Round a pipette's nose slides a sleeve that pushes the tip off, 9.5 mm down and back. Heights are from the handle's lower rim.

- **Handle's mouth:** 22.3 mm round, extended at the back, 17 narrowing to 11 mm wide, to 19.5 mm from the axis. The frame's face, 11 mm up, is the upper stop.
- **Pusher:** two legs, 13 mm across outside, 12.4 to 17.25 mm out, press 2 mm up. Behind them hangs a springy tongue, 6.4 mm wide, inner face at 17.5 mm, with an eye 3.8 mm wide from 5.8 to 8.8 mm up. It must lift the sleeve.
- **Nose:** 18.4 mm across at the frame, 15 mm to 4.5 mm down, 12.4 mm at 12, 8.8 mm at 15.5, 7.7 mm at 75.5.
- **Tip's rim:** 79.5 mm down, 7.4 mm inside, 8.8 mm outside.

The lowest 42 mm enters 14 mm tubes. Load 50 N; steam at 121 °C. 50,000 a year.

The lower end must clear the nose and still catch the tip's narrow rim. An 8 mm bore leaves 0.2 mm a side round the nose and covers 0.4 mm of the rim. That ring is 10.6 mm², so 50 N presses with 4.7 MPa. The sleeve ends 2 mm above the rim, so it doesn't disturb a seated tip.

I mould it in polypropylene, which stands the steam. The tube's wall is 1.1 mm. Outside it tapers from 11.7 to 10.2 mm over its lowest 60 mm, which fits the 14 mm tubes.

A collar 11 mm high guides the sleeve in the handle's mouth, and 1.5 mm of it is still inside at full travel. The legs press on a 2 mm floor. The hub below is oval and set 1.8 mm towards them, so their middle is only 3.1 mm beyond its wall. The floor is about 14.5 mm wide there, so 50 N bends it with 6 × 50 × 3.1 / (14.5 × 2²), or about 16 MPa, to be tested.

A hook 2 mm thick with a 0.8 mm barb catches in the tongue's eye. Two kerbs behind the legs keep the pusher from sliding off it.

The model, in CadQuery:

```python
"""Ejector sleeve."""

from math import radians, tan
import cadquery as cq

DRAFT = 0.6
SLOPE = tan(radians(DRAFT))
PLAY = 0.15
FIT = 0.1
CLOSE = 0.05
BACK_X = 21.2
BORE_R = 11.15
RIB_Z = 56
MOUTH_X = 5
MOUTH_CHAMFER = 0.4
FRAME_Z = 11
CONE_END = -88.5
TIP_SEAT = 9
TIP_GAP = 2
TIP_Z = CONE_END + TIP_SEAT
PUSHER_X0, PUSHER_X1, PUSHER_W0, PUSHER_W1, PUSHER_WALL = 12.4, 18.8, 13, 9.8, 1.3
SLEEVE_END, SLEEVE_END_D, SLEEVE_NECK, SLEEVE_NECK_D = TIP_Z + TIP_GAP, 10.2, -17.5, 11.7
HUB_X, HUB_A, HUB_B, HUB_H = 1.8, 11.2, 9.4, 11
SLEEVE_WALL, SLEEVE_FLOOR = 1.1, 2
LATCH_X, LATCH_Z, LATCH_W, LATCH_T, BARB = PUSHER_X1 - PUSHER_WALL - CLOSE, 6, 3, 2, 0.8
TONGUE_W = 6.4
HEEL_X, KERB_GAP = LATCH_X - 2 * FIT, TONGUE_W + 0.5


def section(*points):
    """A closed outline in the XZ plane, to revolve or extrude."""
    return cq.Workplane("XZ").polyline(points).close()


def pusher_plan(grow, front=PUSHER_X0):
    """Outline of the collar's extension at the back, or of the hollow in it."""
    flare = (PUSHER_W0 - PUSHER_W1) / 2 / (PUSHER_X1 - PUSHER_X0)
    x, y = PUSHER_X1 + grow, PUSHER_W1 / 2 + 0.8 * grow
    front_y = PUSHER_W0 / 2 + grow + flare * (PUSHER_X0 - front)
    return (
        cq.Sketch()
        .polygon([(x, y), (front, front_y), (front, -front_y), (x, -y), (x, y)])
        .vertices(">X")
        .fillet(1.8 + grow)
        .reset()
    )


def collar_plan(grow):
    """Outline of the sleeve's collar, which fills the handle's mouth."""
    return pusher_plan(RIB_Z * SLOPE + grow, MOUTH_X).circle(BORE_R - PLAY + grow).clean()


def sleeve_body(wall):
    """Oval hub, shoulder and tube of the sleeve, or the hollow in them."""
    rows = [
        (SLEEVE_FLOOR if wall else 0, HUB_X, HUB_A, HUB_B),
        (wall / 3 - HUB_H, HUB_X, HUB_A - 0.4, HUB_B - 0.4),
        (SLEEVE_NECK + wall / 3, 0, SLEEVE_NECK_D / 2, SLEEVE_NECK_D / 2),
        (SLEEVE_END, 0, SLEEVE_END_D / 2, SLEEVE_END_D / 2),
    ]
    wires = [
        cq.Workplane("XY", origin=(x, 0, z)).ellipse(a - wall, b - wall).val()
        for z, x, a, b in rows
    ]
    return (
        cq.Workplane(obj=cq.Solid.makeLoft(wires, True))
        .edges()
        .filter(lambda e: e.IsClosed() and SLEEVE_END + 1 < e.Center().z < -1)
        .fillet(5)
    )


kerb_x = HEEL_X + FIT
depth = FRAME_Z - SLEEVE_FLOOR

# collar: guides it in the handle, and is the upper stop
collar = (
    cq.Workplane("XY")
    .placeSketch(collar_plan(0))
    .extrude(FRAME_Z, taper=1)
    .faces(">Z")
    .edges()
    .chamfer(MOUTH_CHAMFER)
)

# its hollow leaves two kerbs, which keep the pusher's foot on the hook and never leave the handle
hollow = (
    cq.Workplane("XY", origin=(0, 0, SLEEVE_FLOOR))
    .placeSketch(
        collar_plan(-SLEEVE_WALL - depth * SLOPE),
        collar_plan(-SLEEVE_WALL).moved(cq.Location((0, 0, depth))),
    )
    .loft(ruled=True)
    .cut(
        section((HEEL_X - 1, 0), (BACK_X, 0), (BACK_X, FRAME_Z), (HEEL_X - 1, FRAME_Z))
        .extrude(BORE_R, both=True)
    )
    .union(
        section(
            (PUSHER_X0 - 1, SLEEVE_FLOOR),
            (kerb_x, SLEEVE_FLOOR),
            (kerb_x + 0.1, FRAME_Z - 1.5),
            (kerb_x + BARB, FRAME_Z),
            (PUSHER_X0 - 1.2, FRAME_Z),
        ).extrude(BORE_R, both=True)
    )
    .union(
        cq.Workplane("XY", origin=(LATCH_X, 0, SLEEVE_FLOOR))
        .rect(2 * (BACK_X - LATCH_X), KERB_GAP)
        .extrude(depth, taper=-DRAFT)
    )
)

# Its back is flush with the pusher's, so that the gate's vestige clears the handle
back = section(
    (PUSHER_X1, 0),
    (BACK_X, 0),
    (BACK_X, FRAME_Z),
    (PUSHER_X1 - FRAME_Z * SLOPE, FRAME_Z),
).extrude(BORE_R, both=True)

# hook
hook = (
    section(
        (LATCH_X - LATCH_T - 0.2, SLEEVE_FLOOR),
        (LATCH_X, SLEEVE_FLOOR),
        (LATCH_X, LATCH_Z),
        (LATCH_X + BARB, LATCH_Z),
        (LATCH_X + BARB, LATCH_Z + 0.4),
        (LATCH_X - LATCH_T + 0.8, LATCH_Z + 4),
        (LATCH_X - LATCH_T, LATCH_Z + 4),
    )
    .extrude(LATCH_W, both=True)
    .intersect(
        cq.Workplane("XY", origin=(0, 0, SLEEVE_FLOOR))
        .rect(2 * BACK_X, LATCH_W)
        .extrude(FRAME_Z, taper=DRAFT)
    )
)

result = (
    collar.cut(hollow)
    .cut(back)
    .union(sleeve_body(0))
    .cut(sleeve_body(SLEEVE_WALL))
    .union(hook)
)
```
